The last link of a wafer robot's folding arm carries the wrist and hides the belt that turns it. Origin: elbow axis, on the turning collar's face; x toward the wrist, at x = 102.

- Collar: 51 mm across; six M2.5 threads from 30 degrees and a 2.5 mm pin at 0, on a 44 mm circle. A fixed 28 mm hub rises through it.
- Wrist post: foot 28 mm across, at height 3; six M2.5 threads on a 19 mm circle and pins 5.2 mm to either side, all turned −20 degrees. Its 3 mm hose leaves toward the elbow at 190 degrees, 1.9 mm above the foot.
- Belt: 7.3 to 16.3 mm high, 51.4 mm across at the wrist. Its tensioner pivots on an M3 screw at (48, 10.5), seated at height 6.5.
- A screwed cover closes the top.

The neighbours pass at heights −1.5 and 24. Load: 36 N at the wrist, 4.5 N m at the elbow. Sag counts.

Sag counts and height is short, so I want a closed box: a pocketed body of 6061-T6 with a cover on seven M2.5 screws.

The body is 60 mm wide with round ends, 162 mm long and 22 mm high. Inside, 54 mm between 3 mm walls leaves 1.3 mm on each side of the belt at the wrist. The cover's screws stand in small bosses on the walls.

The floor is 6.5 mm thick nearly everywhere. It drops to 4 mm in a 29 mm well for the post and in an 8 mm wide way, toward the elbow, for nipple and hose. A boss carries the tensioner.

At the elbow a 1 mm recess centres the link on the collar, and a 30 mm hole clears the fixed hub. The screws there are sunk from inside, and the post's from beneath, so no head stands in a running gap.

It is milled from a block, inside first; then the stock that it was gripped by is faced off. Inner corners have 3.2 mm radius. It is anodised black, but for the reamed pin holes: they stay bare, so that the arm's static drains through the pins.

The model, in CadQuery:

```python
"""Third link. z = 0 is its underside, 1 mm below the collar's face, from which the brief's heights count."""

import math
import cadquery as cq

EDGE = 0.3  # broken edge
CORNER = 3.2  # inside corner of a milled pocket
LINK = 102
LINK_W = 60
LINK_ROOM, FLOOR, SEAT = 18, 4, 1
RAISED, POST_WELL, NIPPLE_WAY = 2.5, 29, (8, 39)  # the floor is so much thicker than that, but for the post's well, the hose's way and the screws' seats
ROOM_R = 27  # the room for the belt
BOSS_R, BOSS_INSET, ROOT_HOLE = 2.5, 3.5, 30
POST_PCD, POST_DOWEL_PCD, POST_DOWEL_D, POST_GRIP = 19, 10.4, 2.5, 1.5
POST_TURN = -20  # the wrist's post is turned, so that its nipple points along the lane between the belt's two sides
COLLAR_D = 51
COLLAR_PCD = 44
IDLER_Z = 3.8
IDLER_BOSS = 14
IDLER_THROW = 3
IDLER_CLEAR = 0.3
IDLER_AT = (45, 10.5)  # from here it takes up 1.9 or more of belt, and gives 1.6
NIPPLE_ANGLE = 210
THREADS = {2.5: (0.45, 2.05, 2.9, 5), 3: (0.5, 2.5, 3.4, 6)}  # pitch, core, clearance hole, counterbore
DRILL_POINT = 140


def polar(r, angle):
    return r * math.cos(math.radians(angle)), r * math.sin(math.radians(angle))


def ring_of(pcd, count, start=0):
    return [polar(pcd / 2, start + 360 * k / count) for k in range(count)]


def drills(outline, origin, points):
    """The half section (r, z), revolved, at each point."""
    drill = cq.Workplane("XZ").polyline(outline).close().revolve(360, (0, 0, 0), (0, 1, 0)).val()
    return cq.Workplane("XY", origin=origin).pushPoints(points).eachpoint(lambda loc: drill.moved(loc), True)


def tapped(origin, points, m, depth):
    """Blind threaded holes, downward."""
    pitch, core = THREADS[m][:2]
    end = depth + 2 * pitch
    point = core / 2 / math.tan(math.radians(DRILL_POINT / 2))
    return drills(
        [(0, 0), (m / 2, 0), (m / 2, -depth), (core / 2, -depth), (core / 2, -end), (0, -end - point)],
        origin, points)


def reamed(origin, points, d, depth):
    """Dowel holes with a broken edge, upward."""
    return drills([(0, 0), (d / 2 + EDGE, 0), (d / 2, EDGE), (d / 2, depth), (0, depth)], origin, points)


BOSS_Y = LINK_W / 2 - BOSS_INSET
ROOT_ANGLES, SIDE_SCREW_XS = (120, 180, 240), (22, 68)
COVER_SCREWS = [  # close set, so that the cover closes its link to a box
    cq.Location((x, 0, 0), (0, 0, 1), angle) * cq.Location((BOSS_Y, 0, 0))
    for x, angle in [*[(0, a) for a in ROOT_ANGLES], *[(x, a) for x in SIDE_SCREW_XS for a in (90, -90)]]
]
POST_SCREWS, POST_DOWELS = ring_of(POST_PCD, 6, POST_TURN), ring_of(POST_DOWEL_PCD, 2, POST_TURN)
COLLAR_SCREWS, COLLAR_DOWEL = ring_of(COLLAR_PCD, 6, 30), ring_of(COLLAR_PCD, 1)
IDLER_SCREW = (IDLER_AT[0] + IDLER_THROW, IDLER_AT[1])

raised, top = FLOOR + RAISED, FLOOR + LINK_ROOM
hole, bore = THREADS[2.5][2:]

# the pocket, with bosses in its thin walls
bosses = cq.Workplane("XY", origin=(0, 0, raised)).pushPoints(COVER_SCREWS).circle(BOSS_R).extrude(LINK_ROOM)
pocket = (
    cq.Workplane("XY", origin=(LINK / 2, 0, raised))
    .slot2D(LINK + 2 * ROOM_R, 2 * ROOM_R)
    .extrude(LINK_ROOM)
    .cut(bosses)
    .edges("|Z")
    .filter(lambda e: 0.01 < abs(e.Center().x) < LINK - 0.01)  # not where the straight walls run into the round ends
    .fillet(CORNER)
)

# the post stands in the well, and its nipple and hose lie in the way that leads off
width, length = NIPPLE_WAY
nipple_way = (
    cq.Workplane("XY")
    .center(length / 2, 0)
    .slot2D(length + width, width)
    .extrude(RAISED)
    .rotate((0, 0, 0), (0, 0, 1), POST_TURN + NIPPLE_ANGLE)
)
post_well = cq.Workplane("XY").circle(POST_WELL / 2).extrude(RAISED).union(nipple_way).translate((LINK, 0, FLOOR))

idler_boss = (
    cq.Workplane("XY", origin=(*IDLER_SCREW, FLOOR))
    .circle(IDLER_BOSS / 2)
    .extrude(IDLER_Z - IDLER_CLEAR)
)

part = (
    cq.Workplane("XY", origin=(LINK / 2, 0, 0))
    .slot2D(LINK + LINK_W, LINK_W)
    .extrude(top)
    .faces("<Z")
    .edges()
    .chamfer(EDGE)
    .cut(pocket)
    .cut(post_well)
    .union(idler_boss)
)

# root: the hole, the seat on the elbow pulley, and the collar's screws and dowel
part = (
    part.cut(cq.Workplane("XY").circle(ROOT_HOLE / 2).extrude(raised))
    .cut(cq.Workplane("XY").circle(COLLAR_D / 2).extrude(SEAT))
    .cut(cq.Workplane("XY", origin=(0, 0, SEAT)).pushPoints(COLLAR_SCREWS).circle(hole / 2).extrude(raised - SEAT))
    .cut(cq.Workplane("XY", origin=(0, 0, FLOOR)).pushPoints(COLLAR_SCREWS).circle(bore / 2).extrude(RAISED))
    .cut(reamed((0, 0, SEAT), COLLAR_DOWEL, POST_DOWEL_D, raised - SEAT))
)

# tip: the post's screws and dowels, from below
part = (
    part.cut(cq.Workplane("XY", origin=(LINK, 0, 0)).pushPoints(POST_SCREWS).circle(hole / 2).extrude(FLOOR))
    .cut(cq.Workplane("XY", origin=(LINK, 0, 0)).pushPoints(POST_SCREWS).circle(bore / 2).extrude(FLOOR - POST_GRIP))
    .cut(reamed((LINK, 0, 0), POST_DOWELS, POST_DOWEL_D, FLOOR))
)

# threads for the idler and the cover
part = (
    part.cut(tapped((0, 0, FLOOR + IDLER_Z - IDLER_CLEAR), [IDLER_SCREW], 3, 5.1))
    .cut(tapped((0, 0, top), COVER_SCREWS, 2.5, 6.5))
)

result = part
```
